Two hinged pieces draw a KF25 vacuum joint together by hand. Design the piece, preferably one shape for both sides. The datum is the joint's axis and middle plane.

- Joint: flanges 40 mm across with 15° backs and 28 mm hubs. At the rim it is 9.8 to 10 mm thick when tight, up to 11.3 mm when first laid in.
- Hinge pin: 3.9 mm shank, 17 mm long, countersunk heads 5.1 mm across, 31 mm from the axis.
- Opposite, a swinging M5 bolt: eye 7.6 mm across and 5.2 mm thick on a 3 x 16 mm spring pin, 31.5 mm from the axis and 5.3 mm from the parting plane. The bolt swings into the other piece, where a 10 mm washer bears.
- Bolt pull about 1 kN.
- Room air; baked to 150 °C.
- 6,000 pieces a year.

At 6,000 a year, an undercut groove, a fork and hinge fingers are cheaper cast than milled, so this is a die casting in A380 with one slide. The hinge fingers sit off the middle plane, so a second piece turned over interleaves with the first, with 0.5 mm of play. One die makes both.

The groove has 15° flanks, 9.8 mm apart at 40 mm diameter, and its root at 44 mm stays clear of the rims. The flanks bear within 30° of the crown. Over the next 20° they open to 11.4 mm, so the ends fold over a loose 11.3 mm joint without jamming.

The lugs stop 1.6 mm apart, which leaves the bolt something to draw up. The fork is 5.4 mm wide at its outer face, for the 5 mm bolt. Outer faces have 2° of draft. The pin holes are drilled, as they need a closer size than casting gives.

The model, in CadQuery:

```python
"""Clamp half."""

from math import asin, cos, radians, sin, tan
import cadquery as cq

KF_D = 40
KF_SLOPE = tan(radians(15))
KF_HUB_D = 28
CLAMP_D, CLAMP_BORE, CLAMP_H = 50, 31, 17
GROOVE_W, GROOVE_D = 9.8, 44  # width at the flanges' rim, and root
BEARING_ARC, RAMP_ARC, END_RELIEF = 30, 20, 1.6  # a half bears either side of its crown; its ends clear an unsqueezed joint, 11.3 thick
HINGE_Y, KNUCKLE_R, FINGER_PLAY = 31, 6.5, 0.5
HINGE_HOLE = 4
HINGE_HEAD_D = 5.6
LUG_END, LUG_W, LUG_GAP, FORK_ROOT, FORK_W = 40, 11.5, 1.6, 25, 5.4
BOLT_X = 5.3
BOLT_Y = 31.5
PIN_D = 3
CAST_DRAFT, SLIDE_DRAFT, CAST_ROUND = 2, 1.5, 0.6


def clamp_outline():
    """Ring, knuckle and lugs as one block, drafted from the middle plane."""
    r = CLAMP_D / 2
    lean = asin((r - KNUCKLE_R) / HINGE_Y)
    ring, knuckle = (r * cos(lean), r * sin(lean)), (KNUCKLE_R * cos(lean), HINGE_Y + KNUCKLE_R * sin(lean))
    outline = (
        cq.Workplane("XY")
        .moveTo(-KNUCKLE_R, -LUG_END)
        .lineTo(LUG_W, -LUG_END)
        .lineTo(LUG_W, -(r ** 2 - LUG_W ** 2) ** 0.5)
        .threePointArc((r, 0), ring)
        .lineTo(*knuckle)
        .threePointArc((0, HINGE_Y + KNUCKLE_R), (-KNUCKLE_R, HINGE_Y))
        .close()
        .val()
    )
    lug_corners = cq.selectors.BoxSelector((LUG_W - 0.01, -LUG_END - 1, -1), (LUG_W + 0.01, 0, 1))
    plan = cq.Sketch().face(outline).vertices(lug_corners).fillet(1.5).reset()
    return (
        cq.Workplane("XY")
        .placeSketch(plan)
        .extrude(CLAMP_H / 2, taper=CAST_DRAFT)
        .faces(">Z")
        .edges()
        .fillet(CAST_ROUND)
        .mirror("XY", union=True)
    )


def clamp_groove(plane, relief, flare=0):
    """Half section of the 15 degree groove, wider by relief and deeper by flare."""
    flank = [(d / 2 + flare, (GROOVE_W + relief) / 2 + (KF_D - d) / 2 * KF_SLOPE) for d in (GROOVE_D, KF_HUB_D)]
    points = flank + [(r, -z) for r, z in reversed(flank)]
    section = cq.Wire.makePolygon([cq.Vector(*p) for p in points], close=True)
    root = [v for v in section.Vertices() if v.Center().x > KF_D / 2]
    section = section.fillet2D(CAST_ROUND, root)
    return cq.Workplane(plane).add(section.moved(plane.location)).toPending()


def clamp_room(reach):
    """Bore and groove of one half; past the middle they run out straight and widen."""
    crown, ramp, relieved = (
        cq.Plane((0, 0, 0), (cos(radians(angle)), sin(radians(angle)), 0), (sin(radians(angle)), -cos(radians(angle)), 0))
        for angle in (0, BEARING_ARC, BEARING_ARC + RAMP_ARC)
    )
    middle, end = cq.Plane.named("YZ"), cq.Plane.named("YZ", (-reach, 0, 0))
    r = CLAMP_BORE / 2
    room = (
        cq.Workplane("XY")
        .moveTo(r, 0)
        .threePointArc((r * cos(radians(45)), r * sin(radians(45))), (0, r))
        .lineTo(-reach, r + 1)
        .lineTo(-reach, 0)
        .close()
        .extrude(CLAMP_H, both=True)
    )
    for plane, relief, arc in ((crown, 0, BEARING_ARC), (relieved, END_RELIEF, 90 - BEARING_ARC - RAMP_ARC)):
        room = room.union(clamp_groove(plane, relief).revolve(arc, (0, 0), (0, 1)))
    for sections in (((ramp, 0, 0), (relieved, END_RELIEF, 0)), ((middle, END_RELIEF, 0), (end, END_RELIEF, 1))):
        room = room.union(cq.Workplane(obj=cq.Solid.makeLoft([clamp_groove(*s).val() for s in sections], True)))
    return room.mirror("XZ", union=True)


holes = True

lean, reach = tan(radians(SLIDE_DRAFT)), KNUCKLE_R + 0.7
block, room = clamp_outline(), clamp_room(reach)

# gap between the lugs, for the nut to draw up
gap = cq.Workplane("XY").box(LUG_W, 2 * LUG_END, 2 * CLAMP_H).translate((LUG_GAP / 2 - LUG_W / 2, -LUG_END, 0))
half = block.cut(gap).cut(room)

# room for the other half's two fingers
for low, high in ((-CLAMP_H / 4, 0), (CLAMP_H / 4, CLAMP_H)):
    low, high, slope = low - FINGER_PLAY / 2, high + FINGER_PLAY / 2, reach * lean
    finger = (
        cq.Workplane("XZ")
        .polyline([(-reach, low - slope), (reach, low + slope), (reach, high - slope), (-reach, high + slope)])
        .close()
        .extrude(-HINGE_Y - reach)
    )
    half = half.cut(finger)

# fork for the eye bolt
fork = []
for x in (-1, CLAMP_D / 2):
    grow = 2 * (LUG_W - x) * lean
    slot = (
        cq.Workplane("YZ", origin=(x, -LUG_END, 0))
        .rect(2 * (LUG_END - FORK_ROOT) + grow, FORK_W + grow)
        .val()
    )
    fork.append(slot.fillet2D(1, slot.Vertices()))
half = half.cut(cq.Workplane(obj=cq.Solid.makeLoft(fork, True)))

if holes:
    hinge = cq.Plane((0, HINGE_Y, -CLAMP_H / 2), (1, 0, 0), (0, 0, -1))
    half = (
        half.copyWorkplane(cq.Workplane(hinge))
        .pushPoints([(0, 0)])
        .cskHole(HINGE_HOLE, HINGE_HEAD_D, 90)
    )
    half = (
        half.copyWorkplane(cq.Workplane("XY", origin=(0, 0, CLAMP_H)))
        .pushPoints([(BOLT_X, -BOLT_Y)])
        .hole(PIN_D)
    )

result = half
```
